Under the deck of a robot's base, a 21 mm cable bundle must be held still just before it rises into a turning joint. Measured from a single M6 thread in the deck, the bundle's centre runs level, 80 mm below the deck and 24.5 mm to one side, and is held by a cable tie up to 5 mm wide. The holder must stand a 50 N pull on the bundle in any direction, in clean, dry air; 400 a year.

One thread and one tie call for a simple angle: a 20 mm strip of 4 mm S355, cut by laser and bent once, drilled for its screw, then zinc plated. The hole's edge is only 2.7 mm from the bend, which would pull it out of round if it were cut first; the drill enters from the deck's side, clear of the leg.

The leg's outer face lies 14 mm from the screw, so a 21 mm bundle resting on it has its centre at 24.5 mm. The leg is 90 mm long. Two slots, 6 × 4 mm, sit at 76 and 84 mm, and the tie loops round the land between them at 80 mm.

Inside the bend the foot stays flat to 6 mm from the screw's centre, which clears the 5 mm radius of an M6 head. A pull square to the leg is the hardest, and the weakest place is the foot at its 6.6 mm hole: 50 × 80 / (13.4 × 4² / 6) = 112 MPa, about a third of the steel's yield.

The model, in CadQuery:

```python
"""Long tie bracket, drawn upside down: the deck's face is z = 0, +z points down from it, and the M6 thread is on the z axis."""

import cadquery as cq

CLEAR = {3: 3.4, 4: 4.5, 5: 5.5, 6: 6.6, 8: 9, 10: 11, 12: 13.5, 16: 18}
TIE_W, TIE_T, TIE_FOOT, TIE_BEND = 20, 4, 14, 4
TIE_LONG = 90


def angle_bracket(width, heel, toe, height):
    """Bent strip: the foot lies on z = 0 from -heel to toe, where the leg stands up."""
    bend = TIE_BEND + TIE_T
    return (
        cq.Workplane("XZ")
        .moveTo(-heel, 0)
        .lineTo(toe - bend, 0)
        .tangentArcPoint((toe, bend), relative=False)
        .lineTo(toe, height)
        .lineTo(toe - TIE_T, height)
        .lineTo(toe - TIE_T, bend)
        .tangentArcPoint((toe - bend, TIE_T), relative=False)
        .lineTo(-heel, TIE_T)
        .close()
        .extrude(width / 2, both=True)
    )


TIE_HEEL, TIE_SLOT, TIE_SLOT_DROPS = 8, (6, 4), (6, 14)  # two slots under the tip take a cable tie
height = TIE_LONG

slots = (
    cq.Workplane("YZ")
    .pushPoints([(0, height - drop) for drop in TIE_SLOT_DROPS])
    .rect(*TIE_SLOT)
    .extrude(TIE_FOOT)
)

result = (
    angle_bracket(TIE_W, TIE_HEEL, TIE_FOOT, height)
    .faces("<Z")
    .workplane(origin=(0, 0, 0))
    .hole(CLEAR[6])
    .cut(slots)
)
```
